A switch mechanism is built between two steel plates, and three equal pins hold them apart and serve as pivots or stops for its levers. The product is made 50,000 times a year, which takes 150,000 pins.

- The plates are 1.5 mm thick, with inner faces 37.4 mm apart and 3.1 mm holes.
- The levers are 3 mm thick and run at mid-length, in 5.1 mm holes.
- The worst lever presses on its pin with about 720 N, and turns through 15° at each trip and reset.
- The joint with the plates must be permanent, and must fix their distance.
- Outside the plates, a yoke swings past with a gap of only 0.2 mm, so no rivet head can pass under it. At the nearest pin, the yoke's edge comes to 2.8 mm from the pin's axis.

The load sits in the middle of a long span, so bending decides. With 720 N at the centre of 37.4 mm the moment is 6,730 N mm. On a 5 mm pin that is 550 MPa; at 4 mm it would be 1,070. I take 5 mm in 42CrMo4, hardened between the ends for strength and wear.

The ends step down to 3 mm tenons. Their shoulders set the plates 37.4 mm apart, and the tenons are riveted over outside, into heads 4.5 mm wide and only 0.6 mm high. That is still more than the yoke's gap, so the heads must stay beside its path: with a radius of 2.25 mm they clear its edge by just under 0.6 mm, and they must not be riveted wider. They stay soft so that they can be riveted. In shear each carries 360 N on 7 mm², or 51 MPa.

The pin is round, stepped and the same at both ends. Cold forming suits it at this number, and it cannot be fitted the wrong way round.

The part in build123d (millimetres):

```python
"""Frame pin."""

from build123d import *

PIN_D = 5
SIDE_T = 1.5
FRAME_X = 18.7
TENON = 3
RIVET_HEAD = 0.6


def turning(profile):
    with BuildPart() as part:
        with BuildSketch(Plane.XZ):
            Polygon(*profile, align=None)
        revolve(axis=Axis.Z)
    return part.part


d = PIN_D
half = FRAME_X
grip = SIDE_T

end = [(d / 2, half), (TENON / 2, half), (TENON / 2, half + grip), (0.75 * TENON, half + grip),
       (0.75 * TENON, half + grip + RIVET_HEAD), (0, half + grip + RIVET_HEAD)]

result = turning([(r, -z) for r, z in end[::-1]] + end)
```
